We need 400 a year of the piece that takes a strain wave gear's slow output to a robot joint's bearing and flange. Measure from the front face of the bearing's inner ring, which has a 60 mm bore, is 13 wide and has a rear face reaching out to 73.7 mm.

From the front, the output flange enters the bore by 2.8 mm; it has eight 4.5 mm holes on a 48 mm circle and a hole for a 4 mm dowel on that circle at 22.5°. M4 screws reach in to 11 mm. Behind, the gear's cup has its face at 16, with a boss 40 mm across, 5 thick, bore 20, and eight M5 clearance holes on a 30 mm circle from 22.5°. A friction shim 0.15 thick lies in front of it. A 11.98 mm cable tube is glued in from behind, with its front end at 5. A rubber cable bush for a 10 mm hole comes in through the flange and ends there too.

Peak torque is 157 N m, reversing. The cup must run true.

All the torque passes through short threads, so the hub is 7075-T6, turned from bar. Steel would hold too, but weighs nearly three times as much.

A 60 mm seat fills the bearing from 3 to 13 mm, and a 67 mm collar stops on the ring's rear face. The hub ends 0.2 mm short of the flange, so the M4 screws nip the ring between collar and flange instead of closing metal on metal.

The cup is centred on a 19.98 mm spigot. Its eight M5 screws each answer for 157,000 / 15 / 8 = 1.3 kN, which the clamped shim carries by friction. M5 x 16 screws leave about 10.8 mm in the thread, over two diameters. The M4 screws get 8 mm, also two diameters.

The tube sits 14 mm deep against a 10 mm bore, long enough to glue it straight.

CAD program (CadQuery, mm):

```python
"""Output hub 25. z runs to the rear; the front face of the bearing's inner ring, the brief's datum, is at z = 7."""

import cadquery as cq

TIGHT = 0.02
CLOSE = 0.02
EDGE = 0.5  # lead-in on turned and bored edges
GRIP_SHIM = 0.15


class Joint:
    """The sizes of one joint cartridge."""

    tube = 12  # the central tube is alike in all sizes

    def __init__(self, roller, plate, hub_collar, screw, hub_circle, hub_screw, dowel, boss, cup_circle, cup_screw, hub_screws):
        self.bore, _, roller_width = roller
        self.hub_circle = hub_circle
        self.hub_screw = hub_screw
        self.dowel = dowel
        self.boss = boss
        self.cup_circle = cup_circle
        self.cup_screw = cup_screw
        self.hub_screws = hub_screws
        roller_z = screw + plate
        self.roller_end = roller_z + roller_width
        self.hub_z = roller_z + 3
        self.cup_z = self.roller_end + hub_collar


LARGE = Joint(  # J1 and J2
    roller=(60, 90, 13), plate=3, hub_collar=3, screw=4,
    hub_circle=48, hub_screw=(4, 20), dowel=(4, 12), boss=(40, 20, 5), cup_circle=30, cup_screw=(5, 16), hub_screws=8)


def output_hub(j):
    """Carries the bearing's inner ring, the cup and the central tube."""
    seat = j.bore / 2
    collar = (j.bore + 7) / 2
    boss = (j.boss[1] - CLOSE) / 2
    tube = j.tube / 2
    lip = tube - 1
    collar_end = j.cup_z - GRIP_SHIM
    boss_end = j.cup_z + 3
    lip_end = j.hub_z + 2
    lip_edge = 0.3
    through = collar_end - j.hub_z

    # Half section (r, z). Outer corners are broken.
    points = [
        (seat - EDGE, j.hub_z), (seat, j.hub_z + EDGE),
        (seat, j.roller_end),
        (collar - EDGE, j.roller_end), (collar, j.roller_end + EDGE),
        (collar, collar_end - EDGE), (collar - EDGE, collar_end),
        (boss, collar_end),
        (boss, boss_end - EDGE), (boss - EDGE, boss_end),
        (tube + EDGE, boss_end), (tube, boss_end - EDGE),
        (tube, lip_end),
        (lip + lip_edge, lip_end), (lip, lip_end - lip_edge),
        (lip, j.hub_z + EDGE), (lip + EDGE, j.hub_z),
    ]
    return (
        cq.Workplane("XZ")
        .polyline(points).close()
        .revolve(360, (0, 0), (0, 1))
        .copyWorkplane(cq.Workplane("XY", origin=(0, 0, j.hub_z)))
        .polarArray(j.hub_circle / 2, 0, 360, j.hub_screws)
        .circle(j.hub_screw[0] / 2)
        .cutBlind(through)
        .polarArray(j.cup_circle / 2, 180 / j.hub_screws, 360, j.hub_screws)
        .circle(j.cup_screw[0] / 2)
        .cutBlind(through)
        .polarArray(j.hub_circle / 2, 180 / j.hub_screws, 360, 1)
        .circle((j.dowel[0] - TIGHT) / 2)
        .cutBlind(through)
    )


result = output_hub(LARGE)
```
